This part joins a pump's hand lever to its plunger and link, 600 a year. The datum is the plunger's pin, with the lever pointing forward.

The link's pin is 28 mm behind, on the same level. Both pins are 5.96 mm thick with 18.4 mm between head and clip. The plunger's eye and the link are each 8 mm thick; the eye reaches 7 mm above its pin, and the link's round end 8 mm above its own. From 11 mm below its pin downward, the plunger is round and 11 mm thick.

The lever is a steel tube, 20 mm outside with a 3 mm wall, threaded M20 × 1.5 over its last 22 mm. It should lie above the pins, parallel to their common line. The hand presses down with 300 N, 304 mm ahead of the datum. The plunger pushes up with 3.5 kN and the link pulls down with 3.2 kN. The lever swings from 8.5° to 52° above level. At its lowest, a nut's top is 22 mm below the datum.

A sleeve over a fork suits investment casting, and a core saves drilling most of the bore. It is 42CrMo4, with the pin holes reamed in line afterwards.

The sleeve is 26 mm across, and its axis is 22 mm above the pins. Its underside is then 9 mm above them, 1 mm clear of the link's round end. The fork is 18 mm wide with an 8.6 mm gap. Its two ears of 4.7 mm bear on the plunger's pin with 62 MPa, and their lower edge stays well above the nut. The plunger's round part is too thick for the gap, so the ears end short of it, and a notch between the two pins makes room for it as the lever rises.

At the sleeve's mouth the tube bends with 300 N × 280 mm = 84 N·m. A thread there would cut into the tube's wall just where it is loaded most. So the front 44 mm is a plain seat with 0.15 mm of clearance, and the thread takes only the last 20 mm, where it holds the tube lengthwise.

CAD program (CadQuery, mm):

```python
"""Lever socket."""

import cadquery as cq

CRANK = 28
PIN_D = 6
EAR_R = 10
EARS_W = 18
EAR_GAP = 8.6
SOCKET_D, SOCKET_FROM, SOCKET_TO, SOCKET_RISE = 26, -40, 24, 22
TUBE_D = 20
SOCKET_BORES = [(TUBE_D + 0.15, SOCKET_TO - SOCKET_FROM - TUBE_D), (TUBE_D, SOCKET_TO - SOCKET_FROM)]


def socket_casting():
    lobe = EAR_R - 0.5
    inner, outer = CRANK / 2 - EAR_R, CRANK / 2 + EAR_R
    ears = (
        cq.Workplane("XZ", origin=(-CRANK / 2, 0, 0))
        .polyline([
            (inner, 4), (inner, -EAR_R), (outer, -EAR_R), (outer, SOCKET_RISE),
            (-outer, SOCKET_RISE), (-outer, -EAR_R), (-inner, -EAR_R), (-inner, 4),
        ])
        .close()
        .extrude(EARS_W / 2, both=True)
    )
    # the crotch between the ears, then their round ends
    ears = (
        ears.edges("|Y")
        .edges(cq.selectors.BoxSelector((-CRANK / 2 - inner - 1, -1, 3), (-CRANK / 2 + inner + 1, 1, 5)))
        .fillet(3.5)
    )
    ears = ears.edges("|Y and <Z").fillet(lobe)
    ears = ears.cut(cq.Workplane("XY").box(4 * CRANK, EAR_GAP, 2 * SOCKET_RISE))

    socket = (
        cq.Workplane("YZ", origin=(SOCKET_FROM, 0, SOCKET_RISE))
        .circle(SOCKET_D / 2)
        .extrude(SOCKET_TO - SOCKET_FROM)
        .edges("%CIRCLE")
        .fillet(1)
    )
    return ears.union(socket)


part = socket_casting()
for d, depth in SOCKET_BORES:
    part = part.cut(
        cq.Workplane("YZ", origin=(SOCKET_TO, 0, SOCKET_RISE)).circle(d / 2).extrude(-depth)
    )

pins = (
    cq.Workplane("XZ")
    .pushPoints([(0, 0), (-CRANK, 0)])
    .circle(PIN_D / 2)
    .extrude(EARS_W, both=True)
)

result = part.cut(pins)
```
